Behind the nose of our plant-carrying robot there is an open end above the frame, where water from the deck could reach the steering motor. Close it. Fifty a year.

Origin: centre line, top of the frame's tube, on which the wall stands. The nose's steel side walls have inner faces at y = ±220 and end at a height of 42 here. A removable plastic lid comes down from above, outside the wall. It is 2.5 mm thick, and its inner face stands 2.5 mm behind the wall and 2.5 mm outside the nose's sides, which are 1.5 mm thick. Its rim is at a height of 43, and its rear corners are rounded with 24.5 mm inside and 27 mm outside.

On the wall's front side sits a junction box, 110 x 38 mm and 110 g, centred at y = -130, height 30, with two M4 threads 90 mm apart in its back. One stop button's lead comes through from the rear by an M12 gland, 15 mm across flats, beside the box. There is no other load than the pull of a cable.

Splash and a light box are all this wall has to face, so it is a flat 1.5 mm DC01 sheet, laser cut, welded to the nose's steel sides and powder coated with them.

Up to a height of 42 it fills the full 440 mm between the side walls. Its foot only stands on the tube, and water from the deck would creep under it, so a 3 mm bead of elastic sealant closes it along its whole length. The bead is laid from behind, once the nose is screwed to the frame and before the deck goes on, whose edge ends 3 mm from the wall. Whoever takes the nose off has to cut the bead, and to lay a new one afterwards. Above a height of 42 the wall must stand inside the lid, so it steps in by 22 mm on each side, clear of the lid's round corners, and rises to 54. The lid then laps it by 11 mm, and water running down the lid drops off outside, except at the two rear corners. There the lid's round cuts across the corner between wall and side, leaves it open by 2 mm, and about 4 mm of the rim drips inside. These drops fall at y = ±217 to ±220, on the outer edge of the frame's side rail, and run down between rail and side wall, away from the motor.

The junction box has two 4.5 mm holes at y = -175 and -85. The gland's 12.2 mm hole is at y = -198, height 24. That leaves about 4 mm between gland and box, and 22 mm from the hole's centre to the side wall.

CAD program (CadQuery, mm):

```python
"""Housing back. x is the brief's y, to the left; y is the height above the floor, so the brief's datum, the top of the tube, is at y = 406; z points forward."""

import cadquery as cq

TUBE = 30
FRAME_IN = 189
FRAME_TOP = 406
FRAME_OUT = FRAME_IN + TUBE
CLEAR = {3: 3.4, 4: 4.5, 5: 5.5, 6: 6.6, 8: 9}  # clearance holes
RIVET_HEAD = (13, 1)
GLAND_HOLE = 12.2  # for M12 glands and sockets
SKIN = 1.5
NOSE_IN = FRAME_OUT + RIVET_HEAD[1]  # the nose bears on the heads of two rivet nuts
NOSE_TOP = 456
LID_Z = 449
LID_CORNER = 22
BACK_GLAND = (-198, 430)
JUNCTION_AT, JUNCTION_PITCH = (-130, 436), 90
SIDES = (1, -1)  # left, right

ear = NOSE_IN - LID_CORNER
# the foot is sealed to the tube with a bead of sealant, which is not drawn
half = [(NOSE_IN, FRAME_TOP), (NOSE_IN, LID_Z - 1), (ear, LID_Z - 1), (ear, NOSE_TOP + 4)]

back = (
    cq.Workplane("XY")
    .polyline(half + [(-y, z) for y, z in half[::-1]])
    .close()
    .pushPoints([(JUNCTION_AT[0] + s * JUNCTION_PITCH / 2, JUNCTION_AT[1]) for s in SIDES])
    .circle(CLEAR[4] / 2)
    .pushPoints([BACK_GLAND])
    .circle(GLAND_HOLE / 2)
    .extrude(SKIN)
)

result = back
```
